- Closes a 22 mm hole that a casting core's vent leaves in the side of a robot's housing.
- Datum: distance out from the robot's axis, and height above its shoulder axes. The hole's middle is at (288, 152) mm.
- The surrounding face is painted and unmachined. It is a triangle: an upright edge 320 mm out, rounded to 5 mm, a level edge at height 116 mm, and a slope that starts 230 mm out at the bottom and leans outward 30° from upright.
- Three M4 threads, at (308, 187), (308, 129) and (270, 129) mm.
- Must keep out hose water (IP65). Rarely opened.
- 600 a year.

A rough cast face gives an O-ring nothing even to seal on, so this plate is bedded in silicone and needs a wide lap more than stiffness. Sheet of 5052 aluminium, 2 mm thick, is enough over a 22 mm hole, and laser cutting gives the whole shape.

- The outline follows the triangular face, with corners at (317, 120), (317, 244) and (245, 120) mm, rounded to 3 mm. Its upright side laps up to 2 mm over the face's rounded edge, where silicone fills the gap.
- The narrowest lap round the hole is 10 mm, toward the sloping edge.
- Three 4.5 mm holes leave play for threads placed on a cast face. The screws hold the plate while the silicone cures.
- The edges are deburred before painting.

The part in CadQuery (millimetres):

```python
"""Access plate."""

import cadquery as cq

CLEAR = {3: 3.4, 4: 4.5, 5: 5.5, 6: 6.6}
ACCESS_CORNERS = [(317, 120), (317, 244), (245, 120)]  # out from the centre, up
ACCESS_SCREWS = [(308, 187), (308, 129), (270, 129)]
ACCESS_T = 2

ACCESS_HOLES = [(-r, z) for r, z in ACCESS_SCREWS]

result = (
    cq.Workplane("XY")
    .polyline([(-r, z) for r, z in ACCESS_CORNERS])
    .close()
    .extrude(ACCESS_T)
    .edges("|Z")
    .fillet(3)
    .faces(">Z")
    .workplane(origin=(0, 0, 0))
    .pushPoints(ACCESS_HOLES)
    .hole(CLEAR[4])
)
```
